- Joins a rear caster to the steel chassis of a robot.
- Datum: the caster's swivel axis.
- Below: the caster's plate, 70 x 60, with four M6 through bolts on 54 x 44.
- Above: a 25 mm pillar on the axis, with a spigot 12 mm across and 4 long; an M5 stud 47 mm behind it.
- Chassis: an upright 5 mm steel web along the arm's top face, from 12.5 to 125 mm ahead of the axis, offset 3 mm to one side and 2 to the other. It grows from 15 to 33 mm high. From 125 mm ahead, the upright runs on down past the arm.
- Worst load: 863 N upward from the caster's wheel, which may stand 22 mm off the swivel axis to any side.
- Indoors, painted together with the chassis. 800 a year, in left and right hand.

The caster pushes up 863 N, as far as 147 mm from the full-height wall: 127 N m. A flat 5 mm arm about 44 mm wide would see some 700 MPa. Welded under the web it becomes the flange of a T, 38 mm high at the root, and the stress falls to about 70 MPa. So a flat plate is enough, and I cut it by laser from S355, which welds well.

It is 60 mm wide at the caster, as wide as the caster's plate, and tapers to 40 at the root and 24 at the tail. The root is a fork: a slot 5.6 mm wide and 20 long slips over the 5 mm wall with 0.3 mm on each side. That places the arm for welding and gives weld length on both faces.

A 12.3 mm hole centres the pillar's spigot. Turned over, the same plate serves the other side.

The model, in CadQuery:

```python
"""Caster arm. Welded under a side wall's web, with its fork on the tower; it is turned over for the left side. Its origin is on the rear caster's axis."""

import cadquery as cq

PLATE = 5
CLEAR = {3: 3.4, 4: 4.5, 5: 5.5, 6: 6.6, 8: 9}  # ISO 273, medium
SPIGOT_PLAY = 0.3  # of a spigot or tenon in a laser-cut hole


def four(x, y, at=(0, 0)):
    return [(at[0] + i * x, at[1] + k * y) for i in (-1, 1) for k in (-1, 1)]


WALL_Y = 160
TOWER_XS = (96, 160)
POST_SPIGOT = (12, 4)
CASTERS = four(285, 163)
CASTER_PLATE = (70, 60)
CASTER_HOLES = four(27, 22)
CASTER_ARM = (-145, 20, 56, 12)  # from the rear caster's axis: x and half width of its root, and of its tail
SHELF_SCREW_X = 332

REAR_CASTERS = CASTERS[2:]
ARM_STANDOFF = (SHELF_SCREW_X - REAR_CASTERS[1][0], 0)

(root, root_w, tail, tail_w), (u, v), (x, y) = CASTER_ARM, (size / 2 for size in CASTER_PLATE), REAR_CASTERS[1]
half = [(root, root_w), (-u, v), (u, v), (tail, tail_w)]

fork = cq.Workplane("XY", origin=(root, WALL_Y - y - SPIGOT_PLAY, -PLATE / 2)).box(
    TOWER_XS[1] - x - root, PLATE + 2 * SPIGOT_PLAY, PLATE, centered=False
)

arm = (
    cq.Workplane("XY")
    .polyline([(a, -b) for a, b in half] + half[::-1])
    .close()
    .extrude(PLATE / 2, both=True)
    .edges("|Z")
    .fillet(PLATE)
    .cut(fork)
    .faces(">Z")
    .workplane(origin=(0, 0, 0))
    .pushPoints(CASTER_HOLES)
    .hole(CLEAR[6])
    .pushPoints([(0, 0)])
    .hole(POST_SPIGOT[0] + SPIGOT_PLAY)
    .pushPoints([ARM_STANDOFF])
    .hole(5)
)

result = arm
```
